Job: carry the second wheel of a steering servo and drive the third. The pinion turns on a fixed 1.97 mm pin between two plastic faces, the lower at height 0 and the upper at 4.6. Total end play should be about 0.3.

The driven wheel has 37 teeth, module 0.4, 20 degrees, shift -0.4, at 9.6 centres, and lies from 2.3 to 4.1. The ratio is 37:11. The wheel that drives the pinion has a 1.5 mm web from 0.2 to 1.7, and the two must stay locked together at 0.14 N m, the stall torque. Speed reaches 616 rpm, in grease.

We can ream small bores but can't grind one under 3 mm. Make 20,000 a year.

With 11 teeth at module 0.4, a shift of +0.4 thickens the roots and brings the root diameter to 3.72 mm. Over a 2 mm bore that leaves 0.86 mm of steel. A 3 mm bore, which we could grind, would leave only 0.36, so the bore is reamed before hardening and runs with 0.03 mm of play.

The teeth push with 0.14 / 0.0022 = 64 N at stall. That calls for hardened steel: 42CrMo4, turned from bar, hobbed, hardened and blackened.

The lower 1.65 mm of the teeth is turned down to 4.8 mm and ground. It presses into a toothed hole in the web, up to the shoulder at 1.7, and the teeth lock the pair. The stub reaches 0.15 mm below the web, so the small pinion end rubs on the plastic and the wheel doesn't. A length of 4.3 mm gives the 0.3 of end play.

The part in CadQuery (millimetres):

```python
"""Second pinion. z = 0 is the stub's end, drawn 0.05 above the lower plastic face.

WHEEL_2_Z and PINION_2_Z count from the underside of the servo.
"""

import math
import cadquery as cq

MESH_3 = (0.4, 11, 37, 0.4, -0.4, 0.02)
PRESSURE_ANGLE = 20


def pinion_of(mesh):
    return mesh[0], mesh[1], mesh[3], mesh[5]


def tip_d(gear):
    module, teeth, shift, _ = gear
    return module * (teeth + 2 + 2 * shift)


def root_d(gear):
    module, teeth, shift, _ = gear
    return module * (teeth - 2.5 + 2 * shift)


PIN_D = 2
WHEEL_2_Z = 17.9
BELL_H = 4.3
PINION_2_Z, PINION_2_L = 20.55, 4.3
STUB_2_D = 4.8
STUB_2_L = WHEEL_2_Z + BELL_H - PINION_2_Z
EDGE_BREAK = 0.1


def polar(radius, angle):
    return radius * math.cos(angle), radius * math.sin(angle)


def half_tooth(gear, radius):
    """Half the angle that an involute tooth spans at a radius."""
    module, teeth, shift, backlash = gear
    pressure = math.radians(PRESSURE_ANGLE)
    base = module * teeth / 2 * math.cos(pressure)
    thickness = module * (math.pi / 2 + 2 * shift * math.tan(pressure)) - backlash
    local = math.acos(min(base / radius, 1))
    return thickness / (module * teeth) + math.tan(pressure) - pressure - math.tan(local) + local


def gear_outline(gear):
    """Involute teeth, the first on +X."""
    module, teeth, *_ = gear
    root, tip, pitch = root_d(gear) / 2, tip_d(gear) / 2, 2 * math.pi / teeth
    start = max(root, module * teeth / 2 * math.cos(math.radians(PRESSURE_ANGLE)))
    start = start if start - root > module / 10 else root
    radii = [start + (tip - start) * (k / 4) ** 1.5 for k in range(5)]
    foot = half_tooth(gear, start)
    outline = cq.Workplane("XY").moveTo(*polar(root, -foot))
    for k in range(teeth):
        at = k * pitch
        rising, falling = ([polar(r, at + side * half_tooth(gear, r)) for r in radii] for side in (-1, 1))
        if start > root:
            outline = outline.lineTo(*rising[0])
        outline = (
            outline.spline(rising[1:], includeCurrent=True)
            .threePointArc(polar(tip, at), falling[-1])
            .spline(falling[-2::-1], includeCurrent=True)
        )
        if start > root:
            outline = outline.lineTo(*polar(root, at + foot))
        outline = outline.threePointArc(polar(root, at + pitch / 2), polar(root, at + pitch - foot))
    return outline.close()


def pinion_profile(gear, length, stub_d, stub_l):
    """Radius and height round a pinion's blank, from the stub's end."""
    tip, stub = tip_d(gear) / 2, stub_d / 2
    return [(stub - 2 * EDGE_BREAK, 0), (stub, 2 * EDGE_BREAK), (stub, stub_l), (tip, stub_l), (tip, length - EDGE_BREAK), (tip - EDGE_BREAK, length)]


gear = pinion_of(MESH_3)
length = PINION_2_L
stub_d = STUB_2_D
stub_l = STUB_2_L
bore_d = PIN_D

bore = bore_d / 2
pinion = (
    cq.Workplane("XZ")
    .polyline([(bore, EDGE_BREAK), (bore + EDGE_BREAK, 0), *pinion_profile(gear, length, stub_d, stub_l), (bore + EDGE_BREAK, length), (bore, length - EDGE_BREAK)])
    .close()
    .revolve(360, (0, 0, 0), (0, 1, 0))
    .intersect(gear_outline(gear).extrude(length))
)

result = pinion
```
